We need a finger grip for the small ring that trims the right eyepiece of a binocular. People turn it by feel, with cold or wet hands, and then it mustn't be knocked off its setting by accident.

The ring is 38 mm across. Two lugs stand on it, opposite each other, each 5 mm round the rim, 3 mm along the axis and 0.7 mm high. Measured forward from the ring's rear face, they lie from 2 to 5 mm. The ring also has two open, greased slots, which reach from 0.8 to 7.2 mm and should be covered as far as the room allows. The eyecup, 42 mm across, comes to 0.2 mm behind that rear face when down; the barrel's rubber skin, 44.4 mm across, starts 7 mm in front of it. Neither may rub. Sun and sunscreen, -10 to 50 °C. It goes on from the rear, once the ring is in place and before the eyecup. Yearly need: 50,000.

A band of chloroprene rubber, compression moulded, can be stretched over the ring and needs no glue, which could run into the open slots. Its bore is 37.4 mm, 0.6 less than the ring, so it grips by about 1.6 % of stretch. Two pockets inside take the lugs, which carry the twist.

It runs from 0.2 to 6.65 mm forward of the ring's rear face. That covers the slots, but for the last 0.55 mm at one end of each, and leaves 0.4 mm to the lowered eyecup and 0.35 mm to the barrel's skin.

The outside is 42.5 to 43 mm, between the eyecup's size and the skin's, so nothing sticks out to be knocked. Twenty flutes, deepening from 0.4 to about 0.9 mm, make it easy to find by touch. They fade out before the front edge, which stays a whole band.

The model, in FreeCAD:

```python
"""Diopter grip.

Y points forward along the eyepiece's axis; the ring's rear face, from which the brief measures, is at Y = 16.
"""

import FreeCAD as App
import Part
from FreeCAD import Vector

PLAY = 0.05
RING_FRONT = 23
FLANGE_Y = 24.5
RING_REAR = 16
RING_D = 42.8
DIOPTER_FLUTES = 20
DIOPTER_D = 38
GRIP_KEY, GRIP_KEY_Y, GRIP_STRETCH = (5, 3, 0.7), 21, 0.6  # two lugs that hold the rubber


def filled(*outline):
    """The solid that an outline of (diameter, station) sweeps about Y, filled to the axis."""
    points = [(0, outline[0][1]), *[(d / 2, y) for d, y in outline], (0, outline[-1][1])]
    wire = Part.makePolygon([Vector(x, y, 0) for x, y in points + points[:1]])
    return Part.Face(wire).revolve(Vector(0, 0, 0), Vector(0, 1, 0), 360)


def around(count, start=0):
    return [start + k * 360 / count for k in range(count)]


DIOPTER_FRONT = FLANGE_Y - PLAY  # the front face of the ring that the grip sits on


def diopter_form(d):
    """The ring's outside, with a lug between the slots on each side."""
    width, height, depth = GRIP_KEY
    length = d + 2 * depth
    lugs = Part.makeBox(width, height, length, Vector(-width / 2, GRIP_KEY_Y - height, -length / 2))
    return filled((d - 0.1, RING_REAR), (d, GRIP_KEY_Y), (d - 0.1, DIOPTER_FRONT)).fuse(lugs)


rear, front = RING_REAR + 0.2, RING_FRONT - 0.35
grip = filled((RING_D - 0.3, rear), (RING_D + 0.2, front))
flute = filled((3.5, rear), (4, front - 1.1), (2, front - 0.3)).translated(Vector(RING_D / 2 + 1.2, 0, 0))
for angle in around(DIOPTER_FLUTES, 3):
    grip = grip.cut(flute.rotated(Vector(0, 0, 0), Vector(0, 1, 0), angle))
grip = grip.cut(diopter_form(DIOPTER_D - GRIP_STRETCH))

result = grip
Part.show(result)
```
